A palletizing robot's reach slide stands on two identical upright walls on its steel turning deck. Design the wall. Measure x forward from the swing axis and z up from the deck.

- Steel rail bar, 50.8 wide and 25 thick, on top: x −158 to 372, underside at z 353.
- Steel front plate, against the inner face: x 296 to 315, z 109 to 342.
- Cross plate, likewise: x −94 to −75, z 108 to 182.
- A drive belt crosses at z 30 to 60, within x ±60.
- A second belt passes behind the wall's foot at z 30 to 60, up to x −157.
- Motor cables cross at z 231 and 261, as far back as x −106.
- A motor, 180 square and 188 long, axis at z 201, must come out sideways.
- Switches: M4 at x −48, −34, 202.5 and 216.5, z 337.
- Cable clips: M6 at (−136, 169) and (70, 311).

An emergency stop puts 45 kN down on each wall, through two slide blocks 116 mm apart. Dusty shed; 600 a year.

The wall must carry a rail over a large opening. I laser-cut it from 12.7 mm S355 plate, which welds to every neighbour, then drill and tap the small holes.

One window serves belt, motor and cables. Beside the motor it is 195 mm high, so the 180 mm flange passes. Its rear edge stays at x −74 up to z 198, which leaves metal behind the cross plate, and steps back to −118 above, which clears the cables by 6 mm. Corners have 15 mm radii.

Above the window a 65 mm deep strip spans 323 mm. With the welded rail bar its section modulus is about 22.9 cm³. Two loads of 22.5 kN, at their worst with one 132 mm from a support, make 2.45 kN m, or 107 MPa. The narrowest post is 40 mm wide; even the whole 45 kN on it gives 89 MPa in plain compression. But its axis stands 43.5 mm behind its foot's. With the slide right back it takes 31.4 kN, about 25 mm off its axis at the window's step: 62 MPa of compression and 232 of bending make 294 MPa. S235 yields at 235, so the plate is S355, which yields at 355 and leaves 17% on an estimated offset. A window edge at x −125 would give the cables more room, but leave a post 33 mm wide at 340 MPa, and only 4%.

The front edge slopes out to x 325, so the front plate has wall behind its full height.

The part in CadQuery (millimetres):

```python
"""Bed wall, drawn lying flat: x as in the brief, the brief's z along y, the thickness along z.

Heights in the code are from the floor; DECK_TOP is the brief's z = 0.
"""

import math
import cadquery as cq


def sin(angle):
    return math.sin(math.radians(angle))


def cos(angle):
    return math.cos(math.radians(angle))


def polar(radius, angle, start=(0, 0)):
    return (start[0] + radius * cos(angle), start[1] + radius * sin(angle))


T13 = 12.7
T19 = 19.05
T44 = 44.45
FACED = 25  # inch plate with one face machined
BOTH = (1, -1)  # rear switch, front switch
REACH_TRAVEL = (-20, 230)
RING_Z = 1230
RING_HEIGHT = 70
DECK_SEAT = 2
DECK_Z = RING_Z + RING_HEIGHT - DECK_SEAT
DECK_TOP = DECK_Z + T19
BED_X = (-158, 372)
BED_Z = 1695
REACH_NUT_X = -43
SWITCH_HOLES = [(0, -4), (0, -18)]
SWITCH_EYE = 12
REACH_SWITCHES, REACH_SWITCH_Z = (REACH_TRAVEL[0] + REACH_NUT_X - 1 + SWITCH_EYE, REACH_TRAVEL[1] + REACH_NUT_X + T44 + 1 - SWITCH_EYE), 1654
WALL_CLIP_AT = (-122, 1478)
WALL_CLIP_ANGLE = 58
CLIP_SCREW = 16
WALL_LEAD_CLIP = (70, 1612)


top = BED_Z - FACED
floor = (0, -DECK_TOP, 0)

# for the swing belt and the cables; the reach motor is turned out through it, tail first
window = (
    cq.Workplane("XY", origin=floor)
    .polyline([(-74, 1338), (100, 1338), (205, 1410), (205, 1605), (-118, 1605), (-118, 1515), (-74, 1515)])
    .close()
    .extrude(T13)
    .edges("|Z")
    .fillet(15)
)

wall = (
    cq.Workplane("XY", origin=floor)
    .polyline([(-115, DECK_TOP), (250, DECK_TOP), (325, 1440), (325, 1600), (BED_X[1], top), (BED_X[0], top), (BED_X[0], 1480), (-115, 1400)])
    .close()
    .extrude(T13)  # S355 plate: the post behind the window is bent beyond what S235 bears
    .cut(window)
    .pushPoints([(x - s * v, REACH_SWITCH_Z) for x, s in zip(REACH_SWITCHES, BOTH) for _, v in SWITCH_HOLES])
    .circle(4 / 2)
    .cutBlind(T13)
    .pushPoints([polar(CLIP_SCREW, WALL_CLIP_ANGLE + 90, WALL_CLIP_AT), (WALL_LEAD_CLIP[0], WALL_LEAD_CLIP[1] + CLIP_SCREW)])
    .circle(6 / 2)
    .cutBlind(T13)
)

result = wall
```
